- Job: snap over when an overload relay trips, opening one control contact and closing another.
- Datum: the pivot line, midway between its seats; x across, y rearward, z up (mm).
- Pivot: two V-seats open forward and 12° down, 72° wide, root radius 0.4, from x ±3.4 to ±5.3. Swing is 24° in manual mode, 11° in automatic; the front goes down.
- Toggle spring: 3.2 across, pulls 7.5 N. Its front hook sits at y -12.8, z 1.2. Its rear end drops from y 6.4, z 0.8 to y 7.2, z -3.0 and so trips the switch.
- Closing leaf: underside at z -9.2, held up near y -10 until the trip.
- Opening leaf: underside z -10.5, front end y 8.1, contact y 14.1, flexing from y 30.7. Press it shut at rest; open it at least 0.8 at 11°, after a short run-up.
- Both leaves span x -1.5 to 2.9 and belong to isolated circuits.
- Flag pin: 2 mm, at y 2, z 11.5, x -3.6 to -1.8; slides 4.9 forward.
- Yearly need: 50,000. Air: -20 to 60 °C.

One piece touches two isolated circuits, so it must insulate. PA6-GF30 V0 is also tough enough for repeated snaps and stiff under a constant spring pull. It is injection moulded. Rails, hook bar and toes don't cover one another from above, so the mould needs no slides.

- **Knife edges:** the spring pulls them into their seats, so no pivot pin is needed. A 40° knife in a 72° seat leaves 32° for the 24° swing.
- **Rails:** 3.8 mm apart, they clear the spring by 0.3 mm a side. At rest its line passes 0.93 mm above the pivot and holds the rocker with 7.5 × 0.93 = 7 N mm.
- **Heel:** it stands over the opening contact and presses with up to 7 / 14.2 = 0.5 N, less the closing leaf's share.
- **Toes:** the front one holds the closing leaf up. The rear one starts 0.5 mm below its leaf, so the rocker is moving when it strikes. At 11° it lifts the leaf 1.3 mm; bending as a cantilever, the leaf opens the contact by about 0.72 of that, or 0.9 mm.
- **Fork:** its 2.2 mm slot lets the flag's pin slide as the rocker turns.

The part in build123d (millimetres):

```python
"""Rocker. The toggle rocks on knife edges, and its spring runs between two rails. Two toes lift the leaves, the NC one after a run-up;
at rest the heel presses the NC contact shut"""

from math import cos, radians, sin
from build123d import *

DRAFT = 0.55
PLAY = 0.2
HOOK = (-12.8, 1.2)
FORK = (2, 11.5)
RAILS, KNIFE_L, KNIFE_R = (1.9, 3.2), 2, 0.3
NO_TOE, NC_TOE, HEEL, TOE = (-9.6, -9.2), (8.4, -11), (14.7, -10.3), 1.1  # rear corners of their working faces


def step(start, length, angle):
    return start[0] + length * cos(radians(angle)), start[1] + length * sin(radians(angle))


def rect(u0, u1, v0, v1):
    return [(u0, v0), (u1, v0), (u1, v1), (u0, v1)]


def wedge(at, heading, spread, length, radius):
    with BuildSketch(mode=Mode.PRIVATE) as sketch:
        Polygon(at, step(at, length, heading - spread), step(at, length, heading + spread), align=None)
        if radius:
            offset(amount=radius)
    return sketch.sketch


def pad(axis, start, end, outline, taper=DRAFT, mode=Mode.ADD):
    """Sketches an outline across an axis and extrudes it from start to end, narrowing by the draft."""
    plane, way = {"x": (Plane.YZ, 1), "y": (Plane.XZ, -1), "z": (Plane.XY, 1)}[axis]
    plane, depth = plane.offset(way * start), way * (end - start)
    with BuildPart(mode=Mode.PRIVATE) as feature:
        with BuildSketch(plane):
            Polygon(*outline, align=None) if isinstance(outline, list) else add(outline)
        extrude(amount=depth)
        if taper:
            draft(feature.faces() - feature.faces().filter_by(plane), plane, taper if depth > 0 else -taper)
    add(feature.part, mode=mode)


def pocket(axis, start, end, outline, taper=DRAFT):
    pad(axis, start, end, outline, taper, Mode.SUBTRACT)


def toe_rooms(mode):
    sole = NC_TOE[1] - TOE
    for front, back, depth in [(NO_TOE[0] - TOE - 0.3, HEEL[0] + 1, NO_TOE[1]), (NO_TOE[0], HEEL[0] - TOE, NC_TOE[1]),
                               (NO_TOE[0], NC_TOE[0] - TOE, sole), (NC_TOE[0], HEEL[0] - TOE, sole)]:
        pad("z", 0, depth, rect(-RAILS[0], RAILS[0] - 0.05, front, back), mode=mode)


inner, outer = RAILS
(y, z), sole = HOOK, NC_TOE[1] - TOE
with BuildPart() as rocker:
    pad("z", 0, sole, rect(-outer, inner - PLAY, NO_TOE[0] - TOE, HEEL[0]))
    toe_rooms(Mode.SUBTRACT)
    for front, back, top in [(y, 0, NO_TOE[1] - TOE), (NC_TOE[0] + 0.3, HEEL[0], HEEL[1])]:
        pocket("x", -outer, outer, rect(front, back, sole, top), 0)
    for side in (-1, 1):
        pad("x", side * inner, side * outer, [(y - 1.2, 0), (y - 1.2, z + 1.1), (y + 1.8, z + 1.1), (1.8, 1), (1.8, -1.2), (y + 2.5, -1.2), (y + 1.2, 0)], 0)
        pad("x", side * outer, side * (outer + KNIFE_L), wedge((0, 0), 180, 20, 1.6, KNIFE_R), 0)
    pad("x", -inner, inner, wedge(HOOK, 0, 25, 1, KNIFE_R), 0)
    pad("z", 0, FORK[1] + 1.2, rect(-outer, -inner, FORK[0] - 2.4, FORK[0] + 2.4))
    pocket("z", FORK[1] + 1.2, FORK[1] - 1.5, rect(-5, 0, FORK[0] - 1.1, FORK[0] + 1.1), 0)

result = rocker.part
```
